The rear wheels of a 21 t carrier stand on a rocking beam. Two bearing blocks connect that beam to the frame, each under a boxed cross beam. Design the piece between block and cross beam.

Datum: the middle of the block, outward positive.
- The block's top face is 240 x 60 mm. Four M16 x 150 screws come up through its 130 mm height, in line, at 65 and 100 mm to each side.
- The cross beam's bottom flange is 12 mm thick and spans -15 to +125 mm. Its two 10 mm webs are centred at 0 and +110.
- The block's top face lies 25 mm below the flange.
- Loads: 65 kN upward from the wheels; 18 kN of drive thrust outward, acting 65 mm below the block's top; 7 kN downward when the vehicle is jacked.
- The block must come off for service. Twelve pieces a year.

The block bears under one web only, and its screws need more thread than a flange offers. A plate of S355, 260 x 160 x 25 mm, answers both. It sits 45 mm outward of the block's middle, from -35 to +125, so it covers the whole block and reaches past the second web. The web over the block takes most of the 65 kN, which only presses the parts together; the second web helps to hold the plate against tipping.

The screws matter when the thrust tips the block. Without any help from the vehicle's weight, 18 kN x 65 mm over a 30 mm lever is 39 kN, or about 10 kN for each of the four. They have 20 mm of thread, 1.25 diameters, in 25 mm of plate.

The outline is laser-cut; the four holes are drilled in a jig and tapped through. The piece is made to be welded to the beam, so the screws can come out from below.

The model, in FreeCAD:

```python
"""Hanger pad; the hanger is the bearing block. The origin is on the block's top face, over its middle, and +Y is outward."""

import FreeCAD as App
import Part
from FreeCAD import Vector

PLATE_T = 25
HANGER_BOLT_X = (65, 100)
HANGER_PAD = (260, 160, 45)


def both(values):
    return [s * v for v in values for s in (-1, 1)]


def holes(piece, points, d):
    """Holes right through the piece in hand."""
    box = piece.BoundBox
    drills = [Part.makeCylinder(d / 2, box.ZLength + 2, Vector(x, y, box.ZMin - 1)) for x, y in points]
    return piece.cut(drills)


HANGER_BOLTS = [(x, 0) for x in both(HANGER_BOLT_X)]

length, width, centre_y = HANGER_PAD
pad = Part.makeBox(length, width, PLATE_T, Vector(-length / 2, centre_y - width / 2, 0))
pad = holes(pad, HANGER_BOLTS, 16)

result = pad
Part.show(result)
```
